This bracket carries the stud of a ball joint on a vehicle's frame. One holds the nose of the sprung rear axle frame, another the end of the rod that keeps the axle central.

- It joins a flat, upright steel face, the datum, and stands out level from it.
- Stud: M12, upright, its axis 36 mm from the face. It has a 19 mm hexagon under the bracket and a nut on top.
- The ball's centre lies 32 mm below the bracket's underside; its housing, 20 mm in radius, swings there.
- Worst load, at the axle frame: 5 kN down in a 3 g bump, and 1.7 kN toward or away from the face at the ball.
- Road spray.
- 200 pieces a year.

The bracket is a short cantilever, so its root decides the thickness. In the bump, 5,000 N x 36 mm = 180,000 N mm. A plate 48 wide and 10 thick has 48 x 10² / 6 = 800 mm³, which gives 225 MPa. If full thrust comes at the same moment, its lever of 37 mm to the plate's middle adds 79 MPa. That makes about 300 against the 355 of S355: enough, but with little to spare, so the weld must run the full width.

At 8 mm the bump alone would give 350 MPa.

The plate is laser cut, 56 mm long, with a straight edge to weld and 16 mm radii at the free end. The hole is drilled to 12.2 mm for a close fit on the stud; 13.9 mm of metal remains beyond it. The hole's surroundings stay free of coating, so that the nut clamps on steel.

The part in CadQuery (millimetres):

```python
"""Ball bracket."""

import cadquery as cq

ARM_T = 10
BRACKET = (48, 56)
BRACKET_HOLE = 36


w, length = BRACKET

result = (
    cq.Workplane("XY")
    .box(length, w, ARM_T, centered=(False, True, False))
    .edges("|Z and >X")
    .fillet(16)
    .cut(cq.Workplane("XY").center(BRACKET_HOLE, 0).circle(12.2 / 2).extrude(ARM_T))
)
```
